A servo motor's shaft transmits 37 N m at 2,000 rpm under 800 N across the middle of its output end, 24 j6 × 50 mm with an 8 × 7 × 40 key and M8 centre thread. Behind the output shoulder sit, in order, a lip seal for 30 mm at 1.5 to 8.5 mm; a locating bearing, bore 30, at 12 to 28; a laminated core with two end rings, bore about 34.5, at 70 to 202, driven by a 6 mm wide tab; a brake hub, bore 25 with an 8 mm key, at 235 to 257; a floating ball bearing, bore 20, at 282.5 to 296.5; and an encoder clamped by an M4 screw to a 10 mm stub ending at 334. Two thousand are made a year.

The front bearing and seal go on from the output end and the core, brake hub and rear bearing from the other, so diameters fall from a 40 mm collar in both directions. The collar stops the core's end ring on one side and the front bearing on the other.

C45 is strong enough. At the output keyway, counted as 20 mm round, bending gives 20 MPa and torsion 24 MPa, 46 MPa together. It also hardens well at the seal track.

The shaft is turned from bar, 384 mm long, and its seats are ground between 60° centres in both end threads. Reliefs about 0.25 mm deep let the wheel run out at four shoulders. The seal track is 29.95 mm, so the bearing slides over it before meeting its 30 mm seat. Circlip grooves hold the front bearing and the brake hub. A keyway 6 mm wide runs under the whole core and takes its tabs.

The model, in OpenSCAD:

```openscad
// Shaft. Stations run along z toward the output end, from the face of the motor's rear plate:
// the output shoulder is at z = 320, the stub's end at z = -14.

$fn = 96;
eps = 0.01;

LEAD_IN = 0.5;
PLATE_T = 10;
PLATE_BOSS_AT = 42;
HOUSING_L = 270;
FLANGE_T = 10;
NECK_L = 30;
NECK_AT = PLATE_T + HOUSING_L;
FLANGE_AT = NECK_AT + NECK_L;  // back of the motor flange's square plate
FACE_AT = FLANGE_AT + FLANGE_T;
FRONT_BEARING = [30, 62, 16];  // 6206
REAR_BEARING = [20, 47, 14];  // 6204
FRONT_BEARING_AT = FLANGE_AT - 18;
REAR_BEARING_AT = PLATE_BOSS_AT - 18.5;
LIP_SEAL = [30, 47, 7];
TRACK_D = LIP_SEAL[0] - 0.05;  // h11: the bearing passes over it freely
SHAFT_CLIP = [23.9, 1.2, 4.4, 3];  // DIN 471: groove, thickness, lug, back
BEARING_CLIP = [28.6, 1.5, 5, 3.5];
CLIP_PLAY = 0.1;
SHEET = 0.5;
SHEETS = 240;
CORE_L = SHEET * SHEETS;
CORE_AT = 124;
CORE_END = CORE_AT + CORE_L;
ROTOR_BORE = 34.5;
TAB_W = 6;  // the shaft's long keyway,
TAB_R = 15.6;  // and the radius of its floor
ROTOR_SEAT = ROTOR_BORE - 0.06;
RING_T = 6;
BRAKE_AT = PLATE_BOSS_AT;
BRAKE_HUB_L = 22;
BRAKE_HUB_BORE = 25;
BRAKE_HUB_AT = BRAKE_AT + 21;
END_D = 24;
END_L = 50;
END_TAP = 8;
END_TAP_L = 20;
END_AT = FACE_AT + END_L;
KEY_W = 8;
KEY_H = 7;
KEY_DEPTH = 4;
KEY_L = 40;
BRAKE_KEY_L = 20;
KEYWAY_W = KEY_W - 0.03;  // P9
KEY_AT = FACE_AT + END_L / 2;
BRAKE_KEY_AT = BRAKE_HUB_AT + BRAKE_HUB_L / 2;
STUB_D = 10;
STUB_L = 14;
STUB_TAP = 4;
STUB_TAP_L = 10;
SHAFT_NECK_D = 17;
SHAFT_BODY_D = 30;
COLLAR_D = 40;
RELIEF_W = 2;
RELIEF_DEPTH = 0.25;
SEAT_AT = CORE_AT - RING_T - 1;
COLLAR_AT = CORE_END + RING_T;
BEARING_CLIP_AT = FRONT_BEARING_AT + FRONT_BEARING[2];
TRACK_AT = BEARING_CLIP_AT + BEARING_CLIP[1] + CLIP_PLAY;
SHAFT_STEPS = [  // diameter, from, to
    [STUB_D - 0.02, -STUB_L, 1],
    [SHAFT_NECK_D, 1, REAR_BEARING_AT - 1],
    [REAR_BEARING[0] + 0.01, REAR_BEARING_AT - 1, REAR_BEARING_AT + REAR_BEARING[2]],
    [BRAKE_HUB_BORE - 0.02, REAR_BEARING_AT + REAR_BEARING[2], BRAKE_HUB_AT + BRAKE_HUB_L],
    [SHAFT_BODY_D, BRAKE_HUB_AT + BRAKE_HUB_L, SEAT_AT],
    [ROTOR_SEAT, SEAT_AT, COLLAR_AT],
    [COLLAR_D, COLLAR_AT, FRONT_BEARING_AT],
    [FRONT_BEARING[0] + 0.01, FRONT_BEARING_AT, TRACK_AT],
    [TRACK_D, TRACK_AT, FACE_AT],  // its end is the output shoulder
    [END_D, FACE_AT, END_AT],
];
SHAFT_GROOVES = [  // floor diameter, from, width: four grinding reliefs, two circlip grooves
    [REAR_BEARING[0] - 2 * RELIEF_DEPTH, REAR_BEARING_AT + REAR_BEARING[2] - RELIEF_W, RELIEF_W],
    [ROTOR_BORE - 2 * RELIEF_DEPTH, COLLAR_AT - RELIEF_W, RELIEF_W],
    [FRONT_BEARING[0] - 2 * RELIEF_DEPTH, FRONT_BEARING_AT, RELIEF_W],
    [END_D - 2 * RELIEF_DEPTH, FACE_AT, RELIEF_W],
    [SHAFT_CLIP[0], BRAKE_HUB_AT - SHAFT_CLIP[1] - CLIP_PLAY, SHAFT_CLIP[1] + CLIP_PLAY],
    [BEARING_CLIP[0], BEARING_CLIP_AT, BEARING_CLIP[1] + CLIP_PLAY],
];

// Full-diameter depth of the drilled hole under a thread of that depth.
function drill_depth(d, depth) =
    depth + lookup(d, [[2.5, 0.9], [3, 1], [4, 1.5], [5, 1.8], [8, 3]]);

TAP_DRILL = [[2.5, 2.05], [3, 2.5], [4, 3.3], [5, 4.2], [6, 5], [8, 6.8]];

// Half section of a blind tapped hole from y = 0 downward, with the drill's point under it.
module tapped(d, depth) {
    r = lookup(d, TAP_DRILL) / 2;
    drilled = drill_depth(d, depth);
    polygon([
        [0, eps], [d / 2, eps], [d / 2, -depth], [r, -depth],
        [r, -drilled], [0, -drilled - r / tan(70)],
    ]);
}

// Half section of a 60 degree centre.
module centre(d) {
    polygon([[0, eps], [0.7 * d, eps], [0.7 * d, 0], [0, -0.7 * d * sqrt(3)]]);
}

// The shaft's outside as [radius, station], with a lead-in on every step.
function shaft_profile() =
    let (middle = (COLLAR_AT + FRONT_BEARING_AT) / 2)
    [
        for (step = SHAFT_STEPS)
            let (r = step[0] / 2, low = step[1], high = step[2])
            each concat(
                low < middle ? [[r - LEAD_IN, low], [r, low + LEAD_IN]] : [[r, low]],
                high > middle ? [[r, high - LEAD_IN], [r - LEAD_IN, high]] : [[r, high]]
            )
    ];

SHAFT_KEYWAYS = [  // middle, length, width, floor
    [KEY_AT, KEY_L, KEYWAY_W, END_D / 2 - KEY_DEPTH],
    [BRAKE_KEY_AT, BRAKE_KEY_L, KEYWAY_W, BRAKE_HUB_BORE / 2 - KEY_DEPTH],
    [(SEAT_AT + CORE_END) / 2, CORE_END - SEAT_AT + TAB_W + 1, TAB_W, TAB_R],
];

module half_section() {
    difference() {
        polygon(concat([[0, -STUB_L]], shaft_profile(), [[0, END_AT]]));
        for (groove = SHAFT_GROOVES)
            translate([groove[0] / 2, groove[1]])
                square([(COLLAR_D - groove[0]) / 2, groove[2]]);
        translate([0, END_AT]) {
            tapped(END_TAP, END_TAP_L);
            centre(END_TAP);
        }
        translate([0, -STUB_L]) mirror([0, 1]) {
            tapped(STUB_TAP, STUB_TAP_L);
            centre(STUB_TAP);
        }
    }
}

// A round-ended slot along z, cut outward from its floor toward +y.
module keyway(middle, length, width, floor_r) {
    translate([0, floor_r, middle]) rotate([-90, 0, 0])
        hull()
            for (side = [-1, 1])
                translate([0, side * (length - width) / 2, 0])
                    cylinder(d = width, h = KEY_H);
}

difference() {
    rotate_extrude() half_section();
    for (k = SHAFT_KEYWAYS)
        keyway(k[0], k[1], k[2], k[3]);
}
```
